The cat toy car looks ahead with an infrared emitter and receiver (940 nm), and we need the dark window in front of them. Datum: the floor under the car's middle; x rearward, z up, in mm.

The lenses sit at y ±2.5, z 28.6 and look forward. The window lies flush in a rebate of the roof, 1.3 deep and up to 26 wide, which runs from x -8.9 on top down to z 23.4 at the nose. It also hides two screws at (-25.5, ±9.6), so a repairer must be able to prise it off and refit it.

The roof, of ABS, offers two catches at x -19. Their inner faces stand at y ±9.75 and their undersides at z 32.6, each reached through a slot 4.9 long. Cats will paw at it. We need 200,000 a year.

The window must pass 940 nm, look black and survive being prised off, so I choose an infrared-passing grade of polycarbonate. It bends further before it cracks than acrylic does. It is injection moulded in a polished cavity.

A skin of 1.2 mm follows the roof and leaves 0.1 mm under it in the rebate. Two hooks, 4.6 mm wide and 1.1 mm thick at the tip, reach down to the catches. Each barb overlaps its catch by 0.5 mm. Over a free length of about 8.5 mm, that bends the hook to a strain of 3 x 1.2 x 0.5 / (2 x 8.5²), or about 1.2%, which polycarbonate stands repeatedly.

The barb's holding face slopes by 45 degrees. So the hook's spring draws the visor down onto its seat, and it can be prised out while the friction coefficient stays below tan 45° = 1. Polycarbonate on the roof's ABS has about 0.5 to 0.6. A slope of 20 degrees would let go only below tan 20° = 0.36, so the barbs would lock, and a repairer might break them. Both barbs point away from the middle, and one slide that draws rearward forms the room above them.

CAD program (CadQuery, mm):

```python
"""Visor."""

from math import cos, radians, sin, sqrt, tan
import cadquery as cq

LENGTH = 74
HEIGHT = 44
SEAM = 22
BELLY = 3.3  # floor clearance
FLANK = 19.2  # half the width over the side panels
PANEL_X = 14.2
RIM_R = 13.3  # the shells leave a narrow flat round each panel
ROOF_RUNS, BELLY_RUNS = (22, 24), (15, 20)  # length of the curves toward nose and tail
FULL_ENDS, FULL_ROOF, FULL_BELLY = 0.5, 0.9, 0.93  # share of a half ellipse that spans the width
LEAST_DRAFT = 0.6
VISOR_T = 1.2
VISOR_FOCUS, VISOR_TILT = (-15, 0, SEAM), 54  # its edge faces all point to this spot
VISOR_EDGE = [(-8.9, 0, 44), (-8.9, 4, 43.7), (-9.3, 8, 42.8), (-10.5, 10.5, 41.9), (-12.8, 11.8, 41.4),
              (-17, 12.5, 40.9), (-22, 12.9, 39.2), (-27, 13, 35.7), (-30.5, 12.9, 31.4), (-32.4, 12.5, 27.9),
              (-33.6, 11.4, 25.5), (-35, 9.1, 24.1), (-36.3, 5.5, 23.6), (-36.9, 0, 23.4)]
HOOK_X, HOOK_Y, HOOK_W, HOOK_T = -19, 9.6, 4.6, 1.1  # two hooks hold it, so it can be prised off the screws
CATCH_Z, CATCH_GAP, HOOK_BARB, HOOK_RAMP = 32.6, 0.15, 0.65, 45  # the ramp draws the visor onto its seat, and lets go when it is prised
FLANGE_OUT = 17


def crown(y, middle, rim, full, depth):
    """How far the skin reaches at y: an elliptic arc from the middle to the rim, set in by depth."""
    rise = (middle - rim) / (1 - sqrt(1 - full ** 2))
    return middle - rise + (rise - depth) * sqrt(1 - (y / (FLANK / full - depth)) ** 2)


def side_outline(y, depth):
    """The body's outline seen from the side at y: four elliptic quarters, a level roof and a level belly."""
    reach = [crown(y, LENGTH / 2, PANEL_X + RIM_R, FULL_ENDS, d) for d in (0, depth)]
    share = (reach[0] - PANEL_X - RIM_R) / (LENGTH / 2 - PANEL_X - RIM_R)
    roof = SEAM + crown(y, HEIGHT - SEAM, RIM_R, FULL_ROOF, depth)
    belly = SEAM - crown(y, SEAM - BELLY, RIM_R, FULL_BELLY, depth)
    roof_starts, belly_starts = [
        [way * (reach[0] - RIM_R - (run - RIM_R) * share) for way, run in zip((-1, 1), runs)]
        for runs in (ROOF_RUNS, BELLY_RUNS)
    ]
    return (
        cq.Workplane("XZ", origin=(0, y, 0))
        .moveTo(reach[1], SEAM)
        .ellipseArc(reach[1] - roof_starts[1], roof - SEAM, 0, 90)
        .lineTo(roof_starts[0], roof)
        .ellipseArc(reach[1] + roof_starts[0], roof - SEAM, 90, 180)
        .ellipseArc(reach[1] + belly_starts[0], SEAM - belly, 180, 270)
        .lineTo(belly_starts[1], belly)
        .ellipseArc(reach[1] - belly_starts[1], SEAM - belly, 270, 360)
        .wire()
        .val()
    )


def skin(depth=0):
    """The whole body as one solid, or what lies more than depth under its surface."""
    half = FLANGE_OUT if depth else FLANK
    outlines = [side_outline(half * sin(radians(turn)) / sin(radians(60)), depth) for turn in range(-60, 61, 15)]
    return cq.Workplane(obj=cq.Solid.makeLoft(outlines))


def visor_cone(size=1, far=32):
    """The cone from the visor's focus through its edge."""
    frame = cq.Plane(VISOR_FOCUS, (0, 1, 0), (-cos(radians(VISOR_TILT)), 0, sin(radians(VISOR_TILT))))
    edge = VISOR_EDGE + [(x, -y, z) for x, y, z in VISOR_EDGE[-2:0:-1]]
    rays = [frame.toLocalCoords(cq.Vector(*point)) for point in edge]
    wires = [
        cq.Workplane(frame)
        .workplane(offset=reach)
        .spline([(ray.x / ray.z * reach * size, ray.y / ray.z * reach * size) for ray in rays], periodic=True)
        .wire()
        .val()
        for reach in (6, far)
    ]
    return cq.Workplane(obj=cq.Solid.makeLoft(wires, True))


def visor_blank(far=32):
    return visor_cone(0.994, far)


def hook_ramp(reach):
    """The point of a barb's holding face that lies so far out from its hook."""
    return HOOK_Y + reach, CATCH_Z - (reach - CATCH_GAP) * tan(radians(HOOK_RAMP))


def hook_half(z):
    """Half the width of a hook at height z, with draft toward its tip."""
    return HOOK_W / 2 + (z - CATCH_Z) * tan(radians(LEAST_DRAFT))


tip_y, tip_z = hook_ramp(HOOK_BARB)
back, end = HOOK_Y - HOOK_T, tip_z - 1.5
low, high = SEAM, HEIGHT + 1
hook_sides = (
    cq.Workplane("XZ")
    .polyline([(HOOK_X - hook_half(low), low), (HOOK_X + hook_half(low), low),
               (HOOK_X + hook_half(high), high), (HOOK_X - hook_half(high), high)])
    .close()
    .extrude(FLANK, both=True)
)
hooks = (
    cq.Workplane("YZ", origin=(HOOK_X, 0, 0))
    .polyline([(back - (HEIGHT - end) * tan(radians(LEAST_DRAFT)), HEIGHT), (back, end), (HOOK_Y - 0.1, end),
               (tip_y, tip_z - 0.2), (tip_y, tip_z), hook_ramp(0), (HOOK_Y, HEIGHT)])
    .close()
    .extrude(HOOK_W, both=True)
    .intersect(hook_sides)
    .mirror("XZ", union=True)
    .intersect(skin(VISOR_T / 2))
)
visor = skin().intersect(visor_blank()).cut(skin(VISOR_T)).union(hooks)

result = visor
```
